A reducer turns a robot's forearm through a gear pair that must have no play. This part is the driving half of a two-piece small gear; springs twist the other half against it.

Datum: the reducer's output face, forward positive, in mm.
- Reducer: its output is a 38 spigot from −7 to 0, with six M5 threads on a 27 circle; its fixed case, 62 across, ends at −4.
- Large gear: 100 teeth, module 1.5, face −3 to 15, centre distance 120.
- Other half: bore 45, from 7 to 15, held by a circlip for a 45 shaft.
- Six springs, 8 diameter and 18 long, lie tangentially at radius 31 across the joint at 7, 146 N each.
- A 4 mm setting pin at radius 35 aligns both halves during assembly.
- Peak 34 N m besides the springs' torque; 114 rpm, greased.
- Room: radius 48 to 16, then 45 to 23.
- 1,500 a year.

A 120 mm centre distance with 100 teeth leaves 60 for this gear. The springs add 6 × 146 × 0.031 = 27 N m, so in one direction these teeth carry 34 + 27 = 61 N m, or 1.35 kN. On a 10 mm face that bends them at about 1,350 / (10 × 1.5 × 0.42) = 214 MPa.

I choose tempered 42CrMo4: turned, hobbed, then induction-hardened at the teeth. Hub and pilot are ground because they centre the other half and the reducer.

The hub is 44.96 mm, with a circlip groove just beyond the other half. Six tangential pockets, 4.1 mm deep, hold half of each spring; the other gear half holds the rest. A reamed 4 mm hole between two pockets takes the setting pin.

The M5 heads sink 13.5 mm into the hub and leave a 6.5 mm web to clamp. A 14 mm bore runs through the middle.

The part in CadQuery (millimetres):

```python
"""J4 drive gear. z runs forward; the reducer's output face, the brief's zero, lies at z = 118."""

import math
import cadquery as cq

LEAD_IN = 0.3
PLAY = 0.04
CLEAR, SINK = 5.5, 9.5  # M5
BACKLASH = 0.06  # off each tooth of an ordinary gear
DOWEL = 4
R_MODULE = 1.5
R_PINION = 60
R_TEETH_AT = (115, 133)
R_SPLIT, R_HUB, R_HUB_END, SETTING_R = 125, 45, 138, 35  # the pinion's two halves meet at R_SPLIT
SPRING_COUNT = 6
SPRING_D = 8
SPRING_FITTED = 18
SPRING_R = 31
R_PINION_PILOT = 38
CIRCLIP_GROOVE = 42.5
CIRCLIP_SLOT = 1.85


def polar(r, angle):
    return r * math.cos(math.radians(angle)), r * math.sin(math.radians(angle))


def gear_outline(plane, module, teeth, thin):
    """Involute spur teeth of 20 degrees, with a gap on +x."""
    pitch, angle = module * teeth / 2, math.radians(20)
    base, root, tip = pitch * math.cos(angle), pitch - 1.25 * module, pitch + module

    def flank(r, middle, side):
        roll = math.acos(min(base / r, 1))
        thick = (math.pi * module - 2 * thin) / (4 * pitch) + math.tan(angle) - angle - math.tan(roll) + roll
        return polar(r, middle + side * math.degrees(thick))

    outline = plane.moveTo(*flank(root, 180 / teeth, -1))
    for k in range(teeth):
        middle = (k + 0.5) * 360 / teeth
        if k:
            outline = outline.lineTo(*flank(root, middle, -1))
        outline = (
            outline.threePointArc(flank((root + tip) / 2, middle, -1), flank(tip, middle, -1))
            .lineTo(*flank(tip, middle, 1))
            .threePointArc(flank((root + tip) / 2, middle, 1), flank(root, middle, 1))
        )
    return outline.close()


def tip(module, teeth):
    return module * (teeth + 2) - 0.1


R_UNIT_END = 118
R_PINION_HEADS = R_UNIT_END + 6.5

# Half section of the turned piece, with a lead-in on each outer corner
start = R_TEETH_AT[0]
tip_r = tip(R_MODULE, R_PINION) / 2
hub_r = (R_HUB - PLAY) / 2
groove_r = CIRCLIP_GROOVE / 2
groove_start, groove_end = R_TEETH_AT[1], R_TEETH_AT[1] + CIRCLIP_SLOT
pilot_r, bore_r = R_PINION_PILOT / 2, 14 / 2

body = (
    cq.Workplane("XZ")
    .polyline([
        (pilot_r + LEAD_IN, start),
        (tip_r - LEAD_IN, start),
        (tip_r, start + LEAD_IN),
        (tip_r, R_SPLIT - LEAD_IN),
        (tip_r - LEAD_IN, R_SPLIT),
        (hub_r, R_SPLIT),
        (hub_r, groove_start - LEAD_IN),
        (hub_r - LEAD_IN, groove_start),
        (groove_r, groove_start),
        (groove_r, groove_end),
        (hub_r - LEAD_IN, groove_end),
        (hub_r, groove_end + LEAD_IN),
        (hub_r, R_HUB_END - LEAD_IN),
        (hub_r - LEAD_IN, R_HUB_END),
        (bore_r + LEAD_IN, R_HUB_END),
        (bore_r, R_HUB_END - LEAD_IN),
        (bore_r, R_UNIT_END + LEAD_IN),
        (bore_r + LEAD_IN, R_UNIT_END),
        (pilot_r, R_UNIT_END),
        (pilot_r, start + LEAD_IN),
    ])
    .close()
    .revolve(360, (0, 0, 0), (0, 1, 0))
)

# Teeth
teeth = gear_outline(
    cq.Workplane("XY", origin=(0, 0, start - 1)), R_MODULE, R_PINION, BACKLASH
).extrude(R_HUB_END - start + 2)
body = body.intersect(teeth)

# Screws and setting hole
body = (
    body.copyWorkplane(cq.Workplane("XY", origin=(0, 0, R_HUB_END)))
    .polarArray(27 / 2, 0, 360, 6)
    .cboreHole(CLEAR, SINK, R_HUB_END - R_PINION_HEADS)
    .copyWorkplane(cq.Workplane("XY", origin=(0, 0, R_SPLIT)))
    .pushPoints([(-SETTING_R, 0)])
    .hole(DOWEL)
)

# Spring pockets
spring_pocket = (
    cq.Workplane("XY", origin=(SPRING_R, 0, R_SPLIT))
    .center(0, -0.5)  # a spring bears on one end only
    .rect(SPRING_D + 3, SPRING_FITTED + 1)
    .extrude(-(SPRING_D / 2 + 0.1))
    .edges("|Z")
    .fillet(1.6)
)
for k in range(SPRING_COUNT):
    body = body.cut(spring_pocket.rotate((0, 0, 0), (0, 0, 1), (k + 0.5) * 360 / SPRING_COUNT))

result = body
```
